A slit collet grips a workpiece by its 40 mm bore, and your part spreads its jaws. A spring-loaded M12 drawbar pulls it in with 3.1 kN and pushes it out by 5.5 mm to release; the collet follows it by 0.8 mm. Within that stroke the jaws must be able to close by at least 1.6 mm in diameter, so that the lip behind the workpiece's hub can pass the bore. It must never stick.

Measured back from the collet's nose, the lip lies at 8 to 10 and the hub from 10 to 42. The jaws' inside will be ground to match your taper over the front 24 mm; behind that it is cylindrical. The nose is 37 mm across outside.

If the machine clamps with no workpiece on, the part has to stop on the nose and not burst the collet. A thin M12 nut locks it from the front. Fine wet grit is always near. The year's need is 24.

The angle comes first. At 18° to the axis, the 4.7 mm that the cone gains on the collet free 2 × 4.7 × tan 18° = 3.1 mm in diameter, nearly twice what the lip needs. 18° is also far above the friction angle of greased steel, about 6 to 9°, so the cone lets go by itself. The price is grip: 3.1 kN spreads the jaws with at most 3.1 / tan 18° = 9.5 kN.

The taper starts at 17 mm, which leaves 2.5 mm of wall round the M12 thread, and grows to 32.9 over 24.5 mm. It works under the lip and the front part of the hub, where the grip is wanted.

A 35 mm head, 3.5 thick, follows. It overlaps the nose's face by about 1 mm all round and is the stop for an empty collet.

I turn it from 42CrMo4, tap it through its full 28 mm, then harden and grind the taper, because grit would score a soft one.

The part in build123d (millimetres):

```python
"""Collet cone, as it stands with a workpiece clamped: z runs outward along the spindle, and the collet's nose is at z = 876."""

import math
from build123d import *

COLLET_END = 876
CONE_U, CONE_ANGLE, CONE_SMALL, CONE_HEAD = 852, 18, 17, (35, COLLET_END + 0.5, 880)  # with no part on, the cone's head lands on the collet's nose
CONE_LARGE, CONE_NECK = (round(CONE_SMALL + 2 * (u - CONE_U) * math.tan(math.radians(CONE_ANGLE)), 2) for u in (COLLET_END, CONE_HEAD[1]))
CONE = [(CONE_SMALL, CONE_U, CONE_HEAD[1], CONE_NECK), CONE_HEAD]
MAX = (Align.CENTER, Align.CENTER, Align.MAX)


def outline(points):
    """A face through corners (x, y), or (x, y, radius) where they are rounded."""
    with BuildSketch() as sketch:
        with BuildLine():
            Polyline(*[p[:2] for p in points], close=True)
        make_face()
        for x, y, radius in (p for p in points if len(p) == 3):
            fillet(sketch.vertices().sort_by_distance((x, y, 0))[0], radius)
    face = sketch.sketch.face()
    return face if face.normal_at().Z > 0 else -face


def bore(d, depth, places):
    """Holes from each place along its -z."""
    with Locations(*places):
        Cylinder(d / 2, depth, align=MAX, mode=Mode.SUBTRACT)


def contour(steps, edge=0.8, inside=False):
    """(radius, z) along turned steps, with a chamfer on each corner that stands out."""
    out, points = -1 if inside else 1, []
    for k, (d, z0, z1, *end) in enumerate(steps):
        r0, r1 = d / 2, (end[0] if end else d) / 2
        before = (steps[k - 1][3:] or steps[k - 1])[0] / 2 if k else r0 - 9 * out
        after = steps[k + 1][0] / 2 if k + 1 < len(steps) else r1 - 9 * out
        lead = 0 if end else edge
        points += [(r0 - out * lead, z0), (r0, z0 + lead)] if out * (r0 - before) > 2 * edge else [(r0, z0 + (0.5 if 0 < abs(r0 - before) < 0.3 else 0))]
        points += [(r1, z1 - lead), (r1 - out * lead, z1)] if out * (r1 - after) > 2 * edge else [(r1, z1)]
    return [p for k, p in enumerate(points) if not k or math.dist(p, points[k - 1]) > 1e-6]


def turned(outside, inside=None, edge=0.8):
    """The half section of a turned piece about z."""
    core = contour(inside, edge, True)[::-1] if inside else [(0, outside[-1][2]), (0, outside[0][1])]
    return Plane.XZ * outline(contour(outside, edge) + core)


with BuildPart() as cone:
    revolve(turned(CONE, edge=0), Axis.Z)
    bore(12, CONE[-1][2] - CONE_U, [(0, 0, CONE[-1][2])])

result = cone.part
```
